Under a 5.9 kg lead battery in a ramming robot lies a folded metal tray. The battery must not stand on the tray's screw heads, nor rattle.
- Flat part of the tray between its bends: 74 x 179 mm.
- Two button-head screws stand on it, 60 mm either side of the middle along the length. Heads are 7.6 mm across and 2.2 mm high.
- The battery's underside is flat, 76 x 181 mm.
- At most 4 mm of height is free.
- Grease and water may reach it; the battery is sealed.
- One needed, replaceable in the workshop.

The screw heads set the thickness. They stand 2.2 mm high, so 3 mm sheet leaves 0.8 mm between them and the battery, and stays within the 4 mm allowed. Pressure is no concern: 58 N over about 13,000 mm² hardly dents rubber.

The outline fills the tray's flat, 74 x 179 mm, and no more. Any larger and its edges would climb the bends and tilt the battery. The corners are rounded at 4 mm. Two 10 mm holes clear the heads by 1.2 mm all round, and the heads in turn keep the pad from creeping. Nitrile rubber stands grease and grips the battery's base. A laser cuts the piece from sheet, with no die to pay for.

The model, in build123d:

```python
"""Battery pad."""

from build123d import *

NEAR, FAR = -1, 1
SIDES = (NEAR, FAR)
CUT = Mode.SUBTRACT
BATTERY = (76, 181, 167)
TRAY_T = 2
TRAY_BEND_R = 2
TRAY_PLAY = 1
TRAY_SCREWS = 120
PAD_T = 3
TRAY_W, TRAY_L = (size + 2 * (TRAY_PLAY + TRAY_T) for size in BATTERY[:2])


def pair(middle, offset):
    return [(middle[0] + s * offset[0], middle[1] + s * offset[1]) for s in SIDES]


TRAY_FLAT = (TRAY_W - 2 * (TRAY_T + TRAY_BEND_R), TRAY_L - 2 * (TRAY_T + TRAY_BEND_R))

with BuildPart() as pad:
    with BuildSketch():
        RectangleRounded(*TRAY_FLAT, 4)
        with Locations(pair((0, 0), (0, TRAY_SCREWS / 2))):
            Circle(5, mode=CUT)
    extrude(amount=PAD_T)

result = pad.part
```
